At the elbow of a folding lifter arm, an M10 bolt passes through a 40 mm square tube with 2.5 mm walls. Two steel cheeks, 40 mm apart, straddle the tube and turn on the bolt. Tightening the bolt must not squash the tube.

Design the piece that lines the bolt's way. Take the tube's front face as datum. The tube has 16 mm holes in line through front and back. Its back is later milled down by 0.5 mm, so the finished depth there is 39.5 mm. Nothing may stand proud of either face, because the cheeks sweep over them. The piece stays in the tube for good. The nut draws up with about 5 kN, and the elbow's side load is about 4 kN. Yearly quantity: 480.

Squeezed between the cheeks, this piece takes the bolt's pull in place of the thin tube walls. It is turned from S355, which welds to the tube.

It is 15.9 mm outside, to slip into the 16 mm holes, and 10.2 mm inside, so that the M10 bolt passes with little play. Its length of 39.5 mm matches the tube's finished depth, which leaves the cheeks 0.5 mm to turn freely.

Both outer edges are bevelled 1.5 mm. The bevel makes a groove for the weld, which can then be dressed flush without being cut away. It also makes the end faces the weakest section: a ring of 12.9 by 10.2 mm has 49 mm², so 5 kN gives about 100 MPa before the weld adds its share.

CAD program (CadQuery, mm):

```python
"""Pivot sleeve. The bevels take the weld, which is dressed flush.

z = 0 is the end at the tube's milled back; the tube's front face lies at z = 39.5.
"""

import cadquery as cq

ARM = 40
SLEEVE_D = 16
SLEEVE_BORE = 10.2
SLEEVE_BEVEL = 1.5
ELBOW_PLAY = 0.5
d = SLEEVE_D - 0.1
bore = SLEEVE_BORE
length = ARM - ELBOW_PLAY
edge = SLEEVE_BEVEL

result = (
    cq.Workplane("XY")
    .circle(d / 2)
    .extrude(length)
    .edges("%CIRCLE")
    .chamfer(edge)
    .faces(">Z")
    .workplane()
    .hole(bore)
)
```
